In the pallet magazine of a palletizer, two bars rise between conveyor rollers and lift a stack of empty pallets. Design the bar.

Datum is the top of the rollers. The gap between two rollers is 39 mm wide. At rest the bar sits on a lock nut 46 mm below the datum and must lie below the rollers' tops. An air cylinder's rod, M16 x 1.5 with 20 mm of thread above that nut, drives it at the middle. Two 20 mm guide rods, 250 mm either side, end at the same level as the nut's top; each has an M10 thread, 20 mm deep, in its end.

Pallets are 1100 mm wide, centred on the bar. The conveyor's drive chains begin 628 mm from the middle. Each bar lifts 0.6 kN, or 3.0 kN if the stack jams, spread along it. Sixty a year.

The bar must pass a 39 mm gap and fit in 46 mm of height, so I take S235 flat, 30 mm wide and 40 mm high. That leaves 4.5 mm to each roller and keeps the top 6 mm below the pallets at rest. It is sawn to 1060 mm, so it supports nearly the whole pallet and ends 98 mm short of the chains.

The weakest section is the middle, where the rod's thread leaves 14 mm of width. In a jam, 1.5 kN on each half acts 265 mm out: 398 N m on 3,730 mm³, or 107 MPa. In normal lifting it is about 21 MPa.

The M16 x 1.5 thread goes right through. At the guide rods, 11 mm holes are countersunk from above, so the M10 screws lie flush and cannot catch a pallet. All holes are drilled in a jig.

CAD program (OpenSCAD, mm):

```openscad
// Lift bar. It lies along z, with its top toward +y. The origin is at its middle, 26 below the rollers' tops when the bar is at rest.

$fn = 96;
eps = 0.01;

clear_m10 = 11;  // ISO 273
lift_air_thread = 16;
lift_rod_y = 250;
lift_bar = [30, 40];
lift_bar_l = 1060;
countersink_m10 = 22.4;  // ISO 10642

// A hole through the bar's height, from its top.
module bore(d) {
    translate([0, lift_bar.y / 2 + eps, 0])
        rotate([90, 0, 0])
            cylinder(d = d, h = lift_bar.y + 2 * eps);
}

module countersink(d) {
    translate([0, lift_bar.y / 2 + eps, 0])
        rotate([90, 0, 0])
            cylinder(r1 = d / 2 + eps, r2 = 0, h = d / 2 + eps);
}

// The piston rod's thread, and a screw hole for each guide rod.
module bar_holes() {
    bore(lift_air_thread);
    for (z = [-lift_rod_y, lift_rod_y])
        translate([0, 0, z]) {
            bore(clear_m10);
            countersink(countersink_m10);
        }
}

difference() {
    cube([lift_bar.x, lift_bar.y, lift_bar_l], center = true);
    bar_holes();
}
```
